M2 screws with 3.5 mm heads are blown from a 6 x 4 mm polyurethane hose into a screw chuck, and this tube carries them from hose to body. Measured from the floor of its socket, which is 6 mm wide and 6.5 mm deep, an M4 set screw presses on its side at 3 mm with up to 2.5 kN. The body's passage goes on from the floor with a 4.4 mm mouth narrowing to 4 mm. The tube may stand up to 30 mm out of the socket. A hand may push its free end sideways with 100 N, and the hose may be tugged with 45 N. The air can be slightly damp. Yearly need: 400.

The screws need a smooth 4 mm bore, which gives the head 0.5 mm of room. With 5.9 mm outside, to slip into the socket, the wall is 0.95 mm. A set screw would dent that in soft steel, so I turn the tube from 420 stainless bar, ream it and harden it. Stainless also stands the damp air.

It is 29.5 mm long and stands 23 mm out. A hand's 100 N there makes 2,300 N mm at the socket's mouth, or 145 MPa on a section modulus of 15.9 mm³.

The feed hose butts against the free end, and a 30 mm sleeve of 8 x 6 mm polyamide hose slips over 15 mm of each and is glued to both. The end tapers to 4.9 mm over 2.3 mm, which leaves room inside the sleeve for stray glue, and two grooves 0.2 mm deep help the glue hold. The bore opens to 4.4 mm at this end, so a screw leaving the hose meets no step.

A sleeve of 8 x 5 mm polyurethane hose would grip without glue, but it can jam the screws. Its 5 mm bore has to take a 6 mm hose of the same material, so the two share the 1 mm about equally: the hose's 4 mm bore shrinks to about 3.5 mm, which leaves a 3.5 mm head no room. The polyamide sleeve slips over both without a squeeze.

The glue is a two-part polyurethane. The tube, the hose and the sleeve's bore are first roughened and degreased. The glue goes on the tube and the hose, and not into the sleeve, which would carry it to the bore. The last 2.3 mm before each butting end stay clean. A 45 N tug then puts 0.19 MPa on the 235 mm² of glue round the tube, where such a joint bears 1 MPa or more.

The model, in build123d:

```python
"""Feed tube."""

import math
from build123d import *

LEAD_IN = 0.3
FEED_D = 4  # the screw's head and 0.5
SOCKET_D = 6
FUNNEL_ANGLE = 30  # a side
TUBE_PLAY = 0.1  # the set screw takes it up
TUBE_D = SOCKET_D - TUBE_PLAY
TUBE_L = 29.5
TUBE_TIP_D = 4.9  # leaves room for stray glue in the sleeve's 6 mm bore
TUBE_TAPER_L = 2.3
GROOVES_AT = (2.8, 5.2)  # from the hose end
GROOVE_W = 0.5  # the narrowest blade
GROOVE_DEPTH = 0.2
INLET_D = 4.4  # no step faces the oncoming screw


def tan(degrees):
    return math.tan(math.radians(degrees))


with BuildPart() as tube:
    with BuildSketch(Plane.XZ):
        Polygon((FEED_D / 2, 0), (TUBE_D / 2 - LEAD_IN, 0), (TUBE_D / 2, LEAD_IN), (TUBE_D / 2, TUBE_L - TUBE_TAPER_L),
                (TUBE_TIP_D / 2, TUBE_L), (INLET_D / 2, TUBE_L),
                (FEED_D / 2, TUBE_L - (INLET_D - FEED_D) / 2 / tan(FUNNEL_ANGLE)), align=None)
        with Locations(*[(TUBE_D / 2, TUBE_L - at) for at in GROOVES_AT]):  # they key the sleeve's glue
            Rectangle(2 * GROOVE_DEPTH, GROOVE_W, mode=Mode.SUBTRACT)
    revolve(axis=Axis.Z)

result = tube.part
```
